A flapping wing's crank pivots on a strip of polyimide film, 25 µm thick, 1.2 mm high, 9 GPa. Your part clamps the fixed end of that film, one copy on each face, so we need 160 a year.

Put x = 0 at the pivot. The film must be free from −0.2 to +0.2 mm and must bend only there. The frame's web has its face at x = −1.32. A packing block, 1.2 mm high, runs from there to x = −0.42, and one copy is bonded to it. The other copy faces a window in the web. The pivot passes 0.36 N along x, reversing 400 times a second.

The clamped stack of film, adhesive (10 µm a layer) and both copies may not exceed 0.15 mm. The crank's skins come from the same foil, and their like stack is part of its 0.47 mm lever.

Two copies, two adhesive layers and the film have to fit in 0.15 mm. With 0.05 mm foil the stack is 0.145 mm. In 7075 the clamped part is then about 1,500 times as stiff in bending as the bare film, so the bend stays in the gap.

The part is a plain rectangle, 1.12 by 1.2 mm. One end lies at the web's face, where the copy on the packing stops, and the other at x = −0.2, where its straight edge sets the line at which the film starts to bend. It runs 0.22 mm past the packing. Tension is low: 0.36 / (2 × 0.05 × 1.2) = 3 MPa.

The laser cuts it on a card together with the skin on the far side of the gap. The card is pressed onto the film on pins and then cut free, so nobody has to set a 0.4 mm gap by hand.

The model, in FreeCAD:

```python
"""Ground link, drawn from its web end: x = 0 here is x = -1.32 from the pivot."""

import FreeCAD as App
import Part
from FreeCAD import Vector

SHEET = 0.16  # cages, struts, caps, connectors and crank arms
SKIN = 0.05  # skins of the flexure laminates, and the wing frames
WEB_X, STROKE_X = 5.6, 7.0
FLEXURE = 0.4
LINK_HEIGHT = 1.2
GROUND_X = WEB_X + SHEET / 2 - STROKE_X  # the link's web end, from the pivot
length = -GROUND_X - FLEXURE / 2
thickness = SKIN

layer = Part.makeBox(length, LINK_HEIGHT, thickness, Vector(0, -LINK_HEIGHT / 2, 0))

result = layer
Part.show(result)
```
